The visible cover of a table lamp's base. It hides an iron ballast and should look like the stepped foot of an old machine. Heights are from the table, and everything is round about one vertical axis.

- The ballast's column ends in a flat 32 mm across at 76.2 mm. The cover's top rests on it.
- A 10 mm threaded tube passes up the axis. It clamps a foot 19 mm across onto the cover's top, so the joint is squeezed between foot and column.
- The ballast is 152 mm across at 2 mm, 149 mm at 8 mm and 52 mm at 10.5 mm. Its column is 36 mm across at 57 mm.
- The ballast carries the lamp's weight; the cover must not touch the table.
- Everything fits in a 180 mm circle.
- Dry indoor use, 3,000 a year.

The cover carries no weight, only the squeeze between foot and column, so thin sheet is enough. I spin it from 0.8 mm DC01 steel and paint it. At 3,000 a year spinning needs only a mandrel, where deep drawing would need a set of press tools.

The steps grow wider all the way to the rim, so the shell comes off a one-piece mandrel. No corner is tighter than 1.6 mm, twice the sheet.

The top is a flat about 35 mm across, wide enough for the 19 mm foot and backed by the 32 mm column. Its 10.5 mm hole clears the threaded tube. The rim is 157 mm across and ends about 1.5 mm above the table, with more than 1 mm of air round the ballast. It is a plain trimmed edge.

The part in CadQuery (millimetres):

```python
"""Base shell."""

import math

import cadquery as cq

SHEET = 0.8
NIPPLE_HOLE = 10.5
BASE_H, BASE_R, BASE_RIM_Z = 77, 77.5, 1.5
BASE_CEILING = BASE_H - SHEET
BASE_STEPS = [(19.5, BASE_CEILING, 2), (20, 61.5, 5), (25.5, 53.5, 20), (30.5, 49, 2), (32, 45.5, 3), (45, 40.5, 40), (56.5, 34, 2),
              (58, 29, 2.4), (65, 25.5, 3), (67, 18, 2.4), (74, 14.5, 5)]


def base_profile(offset=0):
    """Points of the rounded profile, moved outward by offset: start, (arc start, middle, end) per step, end."""
    corners = [cq.Vector(NIPPLE_HOLE / 2, BASE_CEILING), *[cq.Vector(*p[:2]) for p in BASE_STEPS], cq.Vector(BASE_R, BASE_RIM_Z)]
    directions = [(b - a).normalized() for a, b in zip(corners, corners[1:])]

    def shifted(point, direction):
        return (point.x - direction.y * offset, point.y + direction.x * offset)

    points = [shifted(corners[0], directions[0])]
    for corner, u, v, (_, _, radius) in zip(corners[1:], directions, directions[1:], BASE_STEPS):
        half = u.getAngle(v) / 2
        setback = radius * math.tan(half)
        middle = corner + (v - u).normalized() * (radius / math.cos(half) - radius)
        points += [
            shifted(corner - u * setback, u),
            shifted(middle, (u + v).normalized()),
            shifted(corner + v * setback, v),
        ]
    points.append(shifted(corners[-1], directions[-1]))
    return points


def draw(wp, points):
    """Continue the sketch along the profile's lines and arcs."""
    for i in range(1, len(points) - 1, 3):
        wp = wp.lineTo(*points[i]).threePointArc(points[i + 1], points[i + 2])
    return wp.lineTo(*points[-1])


profile = base_profile()
outside = base_profile(SHEET)[::-1]

section = draw(cq.Workplane("XZ").moveTo(*profile[0]), profile)
section = draw(section.lineTo(*outside[0]), outside).close()
shell = section.revolve(360, (0, 0, 0), (0, 1, 0))

result = shell
```
